A drone lands on its tail, on two legs and the trailing edge of its fin. This part protects the fin where it meets the ground.
- The fin is 3.0 mm thick at its trailing edge, which is rounded to a radius of 1.5 mm, and 6.1 mm thick 16 mm ahead of it, with 1 mm plastic skins.
- A rib 6 mm thick inside the fin lies in line with the middle of the contact. It ends 8 mm ahead of the trailing edge, and takes the push through the skins, which are bonded to it.
- Load: about 97 N standing, and roughly four times that at touchdown.
- Ground: grass, gravel or tarmac.
- Bonded on, with 0.15 mm of adhesive, and replaceable when worn.
- One per aircraft, 60 a year.

What wears and cushions should be rubber, and a constant profile lets it be cut straight from 20 mm sheet, with no mould for 60 pieces.

The profile is a shoe that straddles the edge. Its slot is 16 mm deep and tapers from 6.4 to 3.3 mm, which leaves the adhesive's 0.15 mm on each side at the mouth. Toward the fin's round edge the gap grows to 0.3 mm, and in the corners of the slot's flat floor to 0.8 mm, so the adhesive must be one that fills 0.8 mm. The cheeks are 2 mm thick at the mouth. They give the bond its area and keep the shoe from rolling off sideways.

Nearly 8 mm of rubber lies between the trailing edge and the ground, with its outer corners rounded to 3 mm. The 20 mm width covers the 6 mm rib with 7 mm to spare on each side, so the push reaches the rib even if the shoe is bonded a little off. Standing, 97 N on 3.3 x 20 mm is 1.5 MPa; touchdown is to be tested.

CAD program (build123d, mm):

```python
"""Fin pad."""

import math
from functools import cache
from build123d import *

BOND = 0.15              # adhesive line
SHELL = 1.5
SKIN = 1.0
TRAILING = 1162
ROOT, FOLD, TIP_FOLD, TIP = 285, 820, 1430, 2000     # the wing skins part from the fuselage at ROOT
WING = [(ROOT, 788, TRAILING, 27, 12), (FOLD, 857, TRAILING, 22, 9.5)]
PANEL = [WING[1], (TIP_FOLD, 931, TRAILING, 17, 7.5)]                      # beyond its root
TIP_PANEL = [PANEL[1], (TIP, 992, TRAILING, 12.5, 5.5)]
CANARD_ROOT, CANARD_TIP = 215, 626                   # the canard's halves are bonded on beyond their fillets
CANARD = [(CANARD_ROOT, 295, 466, 19, 5.5), (CANARD_TIP, 339, 466, 14.5, 4.5)]      # 4% of camber lift the nose
FIN_FOLD, FIN_TIP, FIN_TRAILING = 110, 550, 1190
FIN = [(FIN_FOLD, 991, FIN_TRAILING, 10.5, 10.5), (FIN_TIP, 1032, FIN_TRAILING, 8.5, 8.5)]
FLANGE = 11              # of the fold ribs
FIN_RIB = 485
SHOE = (20, 8, 16, 2)                # rubber over a trailing edge: width, height, lap, cheek


def between(rows, station):
    """The row at a station on a straight taper."""
    a, b = rows[0], rows[-1]
    return tuple(u + (v - u) * (station - a[0]) / (b[0] - a[0]) for u, v in zip(a, b))


def thickness(s):
    """The four-digit NACA thickness at a fraction of the chord, 1 at its greatest."""
    return 2.969 * math.sqrt(s) - 1.26 * s - 3.516 * s ** 2 + 2.843 * s ** 3 - 1.036 * s ** 4


def room_at(rows, station, wall, y):
    """Top and bottom inside a wing's skins."""
    x, leading, trailing, high, low = between(rows, station)
    s = (y - leading - wall) / (trailing - leading - 2 * wall - 0.5)
    return (high - wall) * thickness(s) + 0.5 * s, -(low - wall) * thickness(s) - 0.5 * s


SURFACES = {"panel": (tuple(PANEL), SKIN, 0, FLANGE + BOND), "tip": (tuple(TIP_PANEL), SKIN, 30, FLANGE + BOND),
            "fin": (tuple(FIN), SKIN, 40, FLANGE + BOND), "canard": (tuple(CANARD), SHELL, 10, BOND / 2)}


@cache
def make_shoe(name, station):
    """It straddles a trailing edge over the rib: chord along X, span along Z.

    X runs aft from the drone's nose, so the fin's trailing edge is at X = 1190; Z = 0 is the middle of the shoe's width."""
    rows, (wide, high, lap, cheek) = SURFACES[name][0], SHOE
    edge = rows[0][2]
    (top0, bottom0), (top1, bottom1) = (room_at(rows, station - wide / 2, SKIN, y) for y in (edge - lap, edge - 1.5))
    gap = SKIN + BOND
    with BuildPart() as shoe:
        with BuildSketch() as outline:
            Polygon((edge - lap, top0 + gap + cheek), (edge - lap, bottom0 - gap - cheek), (edge + high, bottom0 - gap - cheek), (edge + high, top0 + gap + cheek), align=None)
            fillet(outline.vertices().group_by(Axis.X)[-1], 3)
            Polygon((edge - lap, top0 + gap), (edge - lap, bottom0 - gap), (edge + BOND, bottom1 - gap), (edge + BOND, top1 + gap), align=None, mode=Mode.SUBTRACT)
        extrude(amount=wide / 2, both=True)
    return shoe.part


result = make_shoe('fin', FIN_RIB)
```
